The low-voltage coil of a transformer phase is wound from copper foil. This part collects the current from the foil's outer end and takes it to the bar that joins the three phases.

Datum: the limb's axis (x outward) and the coil's lower end (z).

- Foil end: z = 15 to 545, on a flat 64.6 mm wide at x = 150.5. Spacers for the next winding stand against this part at x = 160.1.
- Joining bar: inner face at x = 271.5, 63.5 mm high, with M12 bolts at z = 648.5 and 680.5.
- Way out: a gap 69.5 mm wide in the ring over the coil, z = 560 to 580. Another live bar crosses above it at z = 603.5.
- High-voltage copper lies below the way out, up to z = 540; stay 35 mm above it.
- 1443 A continuous, 26 kA for 2 s.
- In hot oil. 900 a year.

The current arrives over the foil's whole height, so the bar runs along all of it and is welded to it. Copper 63.5 x 9.53 mm lies on the 64.6 mm flat and fills the space up to the spacers. Its 605 mm² carries 1443 A at 2.4 A/mm², and 3.1 A/mm² across a bolt hole.

Two right-angle bends bring it to the joining bar. The level run lies at z = 577.5 to 587, which is 37.5 mm above the high-voltage copper and 16.5 mm below the bar that crosses over it. The upright end then lies flat against the joining bar, with two 14 mm holes, one above the other, for the M12 bolts. In that order each row loses only one hole's width of copper.

The blank is cut from plate by laser and bent on a brake with 12 mm inside radius, more than the bar's thickness, so that the outer face doesn't crack. One solid piece has no joint between foil and bolts.

The part in build123d (millimetres):

```python
"""Finish bar. x is measured from the limb's axis, z from the floor under the tank: the coil's lower end is at z = 405.5 (BAR_FOOT)."""

from build123d import *

CLEAR = {4: 4.5, 6: 6.6, 8: 9, 10: 11, 12: 14, 16: 18, 20: 22}
CHANNEL_H = 120.65
PLATE = 6.35
WALL_X = 347
FIN_SHEET = 1.52
PAN_X = WALL_X - FIN_SHEET
IN_X = PAN_X - PLATE
FLOOR = CHANNEL_H + PLATE
STEPS = ((210, 46), (195, 90), (180, 116), (160, 142), (135, 166), (110, 184), (80, 198))  # strip's width, stack over it
STRIP = STEPS[0][0]
WINDOW_H = 620
PAD_H = 8
FOOT_Z, SOLE = FLOOR + PAD_H, 30.5
LOW_YOKE_Z = FOOT_Z + SOLE + STRIP / 2
TOP_YOKE_Z = LOW_YOKE_Z + STRIP + WINDOW_H
CORE_Z = (LOW_YOKE_Z + TOP_YOKE_Z) / 2
LV_OUT = 141
LV_H = 560
BAR_T = 9.53
BAR_W = 63.5
BAR_BEND = 12
BAR_BOLTS = 32
BAR_FOOT = CORE_Z - LV_H / 2
FINISH_X = LV_OUT + BAR_T  # the whole winding lies between the start bar, on the core tube, and the finish bar
FINISH_RUN_Z, STAR_RISER_X, STAR_Z = 983, 262, 1070


def outline(points, plane=Plane.XY):
    """A closed sketch through the points; a third number rounds that corner, a negative one chamfers it."""
    with BuildSketch(plane) as sketch:
        with BuildLine():
            Polyline(*[p[:2] for p in points], close=True)
        make_face()
        for u, v, size in (p for p in points if len(p) == 3):
            corner = sketch.vertices().sort_by_distance((u, v, 0))[0]
            if size > 0:
                fillet(corner, size)
            else:
                chamfer(corner, -size)
    return sketch.sketch


def bent_strip(points, thick, radius):
    """The edge view, on XZ, of a bent strip; the points follow its right-hand face."""
    ways = [(Vector(b) - Vector(a)).normalized() for a, b in zip(points, points[1:])]
    right, left = [], []
    for point, before, after in zip(points, [ways[0], *ways], [*ways, ways[-1]]):
        across = Vector(point) + Vector(0, 0, thick).cross(before + after) / (1 + before.dot(after))
        radii = [(), ()] if before == after else [(radius + thick,), (radius,)][:: 1 if before.cross(after).Z > 0 else -1]
        right.append((*point, *radii[0]))
        left.append((across.X, across.Y, *radii[1]))
    return outline(right + left[::-1], Plane.XZ)


def bolt_pairs(*spots):
    """Two holes, one above the other, at each lap (y, z)."""
    with BuildSketch(Plane.YZ) as sketch:
        with Locations(*spots), GridLocations(0, BAR_BOLTS, 1, 2):
            Circle(CLEAR[12] / 2)
    return sketch.sketch


def bar_way(x, run_z, riser_x, lap_z):
    return [(x + BAR_T, BAR_FOOT), (x + BAR_T, run_z), (riser_x + BAR_T, run_z), (riser_x + BAR_T, lap_z + BAR_W / 2)]


FINISH_WAY = bar_way(FINISH_X, FINISH_RUN_Z, STAR_RISER_X, STAR_Z)
way = FINISH_WAY
lap_z = STAR_Z

with BuildPart() as bar:
    extrude(bent_strip(way, BAR_T, BAR_BEND), BAR_W / 2, both=True)
    extrude(bolt_pairs((0, lap_z)), IN_X, mode=Mode.SUBTRACT)

result = bar.part
```
